A drone carries two battery packs side by side between two decks. The same part is needed in two places to keep them from shifting and rattling.

- Packs: 240 mm wide together, 41 mm high, soft-cased, 4.9 kg in all.
- Place one: between the packs' front ends and the deck above, where 4 mm is free. The deck is solid there over the packs' first 66 mm.
- Place two: between the packs' front faces and an upright wall, 6 mm ahead of them. The wall is 47 mm high and 240 mm wide, with two openings of 64 x 24 mm at half its height. A strap pulls the packs toward it.
- Load: about 50 N forward, and vibration throughout the flight.
- The packs are pushed in from the rear many times, and nothing may cut their cases.
- Needed: 120 a year.

Foam suits a soft battery case: it spreads the load and takes up differences between packs. One strip, 220 x 30 x 6 mm, serves both places.

The thickness follows from the two gaps. In front of the packs, 6 mm fills the space to the wall. Above them it is squeezed by a third, to 4 mm, so it keeps pressing them down through vibration.

At 220 mm it bears on both packs and ends 10 mm short of their outer edges. At 30 mm wide it fits the solid strip of the deck and the height of the wall. The wall's openings and the strip's bevel leave about 3,000 mm² to bear, so the forward load of 50 N makes under 17 kPa, low enough for a soft foam.

The corners have a 4 mm radius in plan, which makes them harder to peel. It is cut by laser from sheet and glued to deck or wall, so it stays when the packs come out.

Under the deck, a square rear edge would hang 2 mm below the packs' tops, so packs going in would butt against it and could peel it off. One long edge is therefore bevelled with a knife, 3 mm at 45°, which reaches 1 mm above their tops. The strip is glued by its face opposite the bevel, and under the deck with the bevel to the rear, so that the packs ride under it. On the wall the bevel faces the packs along the top, where it does no harm, so both strips stay the same part.

CAD program (build123d, mm):

```python
"""Battery pad."""

from build123d import *

PACK_W = 119
PACK_X = 60.5
HOLD_W = 30
HOLD_T = 6
HOLD_BEVEL = 3  # under the deck it faces the rear, and the packs ride under it


def block(x, y, z, mode=Mode.ADD, corner=0, axis=Axis.Z):
    """A box between the limits x, y and z, its edges along axis rounded."""
    with BuildPart() as box:
        with Locations((sum(x) / 2, sum(y) / 2, sum(z) / 2)):
            Box(*(abs(b - a) for a, b in (x, y, z)))
        if corner:
            fillet(box.edges().filter_by(axis), corner)
    add(box.part, mode=mode)


def both(size):
    return (-size / 2, size / 2)


with BuildPart() as pad:
    block(both(2 * PACK_X + PACK_W - 20), both(HOLD_W), (0, HOLD_T), corner=4)
    split(bisect_by=Plane((0, HOLD_W / 2 - HOLD_BEVEL, 0), z_dir=(0, -1, 1)))  # a straight knife cut at 45°

result = pad.part
```
